- One pole of a four-cell battery pack: takes current from a single AA cell and hands it to wiring on top of the case.
- It sits in a slot 10.9 mm wide and 0.35 mm deep, open at the bottom, behind a lip that covers 1.4 mm at each side.
- Datum: the slot's closed top. The cell's axis is 15 mm below it, and the cell's end 3.5 to 4.1 mm in front of the slot's back.
- The case's roof above the datum is 2 mm thick, with an opening 4.4 × 1.2 mm at the slot.
- On top, a 0.5 mm fuse lead or thin copper leads must be soldered on without melting the case.
- 0.12 A, damp air, cells changed from below.
- Two per grill: 200,000 a year.

The wiring is what shapes this piece. A tag 4 mm wide rises 7.5 mm from the top edge, passes the 2 mm roof and puts its 1.2 mm solder hole 3.5 mm above the plastic, away from the iron's heat. The hole takes the copper leads; the fuse's lead lies flat across the tag below it.

Below, an 11 mm wide plate slides up the slot on two 2 mm legs. Small barbs at its edges bite the plastic, so cell changes do not drag it out. Between the legs a single 5 mm tongue leans toward the cell and crests on its axis. Its tail turns back behind the lip to lead the cell in.

Nickel-plated 301 strip, 0.25 mm thick, is springy enough for the spread in cell length, and the plating takes solder. Everything is cut and bent in one progressive die.

The tongue needs spring travel in hand. With a bend of 18° at the root of its 10.5 mm arm, the free crest would stand only 3.65 mm from the slot's back, barely press on the longest cell and miss the shortest by 0.45 mm. So the root bends 23°: the free crest stands 4.6 mm out and presses with about 1 N on the shortest cell and 2.4 N on the longest. The tail is 4.3 mm long, because the tip of a 4.8 mm one would strike the slot's back under the longest cell. The bridge contact at the cell's other end has the same tongue, and its designer is asked for the same bend and tail: otherwise the shortest cell slides toward it, and the two tongues share only 0.05 mm of spring travel.

The model, in CadQuery:

```python
"""End contact."""

from math import copysign, cos, radians, sin
import cadquery as cq

CONTACT_T = 0.25
CASE_X = 28.8
CELL_L = 50.3
END_W = 11
CONTACT_H = 19
TANG, TANG_Z = 0.3, (-0.8, -2.8)  # barbs on a contact's edges, drawn into the slot that they bite
TONGUE_W, TONGUE_GAP, TONGUE_ROOT, TONGUE_BEND, TONGUE_RISE, TONGUE_BACK, TONGUE_TAIL = 5, 1, 4, 1.5, 23, 54, 4.3
TONGUE_TRAVEL = 0.95  # how far a cell of length CELL_L presses the crest back
TAG_W, TAG_H, TAG_HOLE_D, TAG_HOLE_Z = 4, 7.5, 1.2, 5.5


def strip_section(start, heading, run, t):
    """Section of a bent strip in XZ. Each item of the run is a flat, then a bend's inner radius and angle."""
    # out along the strip's left side from the start, then back along its right side
    flats, radii, angles = zip(*run)
    back = zip(flats[::-1], radii[-2::-1] + (0,), [-a for a in angles[-2::-1]] + [0])
    section = cq.Workplane("XZ").moveTo(*start)
    for side in (run, back):
        for flat, radius, angle in side:
            section = section.polarLine(flat, heading)
            if angle:
                r = radius if angle > 0 else radius + t
                chord, way = 2 * r * sin(radians(abs(angle) / 2)), radians(heading + angle / 2)
                section = section.tangentArcPoint((chord * cos(way), chord * sin(way)))
                heading += angle
        section = section.polarLine(t, heading - 90)
        heading -= 180
    return section.close()


def tongue_run():
    """The free tongue's crest stands past the cell's end by its spring travel; its tail leads the cell in from behind the case's lip."""
    rise, middle = radians(TONGUE_RISE), TONGUE_BEND + CONTACT_T / 2
    reach = CASE_X - CONTACT_T - CELL_L / 2 + TONGUE_TRAVEL
    arm = (reach - 2 * middle * (1 - cos(rise))) / sin(rise)
    return [(TONGUE_ROOT, TONGUE_BEND, -TONGUE_RISE), (arm, TONGUE_BEND, TONGUE_BACK), (TONGUE_TAIL, 0, 0)]


def tang(y):
    """Corners of the barb on the contact's edge at y."""
    return [(y, TANG_Z[0]), (y, TANG_Z[1]), (y + copysign(TANG, y), TANG_Z[1])]


piece = (
    cq.Workplane("YZ")
    .moveTo(0, -CONTACT_H / 2)
    .rect(END_W, CONTACT_H)
    .extrude(-CONTACT_T)
    .moveTo(0, -TONGUE_ROOT + 1 - CONTACT_H / 2)
    .rect(TONGUE_W + 2 * TONGUE_GAP, CONTACT_H)
    .cutBlind(-CONTACT_T)
)
for way in (1, -1):
    piece = piece.union(cq.Workplane("YZ").polyline(tang(way * END_W / 2)).close().extrude(-CONTACT_T))

tag = (
    cq.Workplane("YZ")
    .moveTo(0, TAG_H / 2)
    .rect(TAG_W, TAG_H)
    .moveTo(0, TAG_HOLE_Z)
    .circle(TAG_HOLE_D / 2)
    .extrude(-CONTACT_T)
)
tongue = strip_section((0, 0), -90, tongue_run(), CONTACT_T).extrude(TONGUE_W / 2, both=True)

result = piece.union(tag).union(tongue)
```
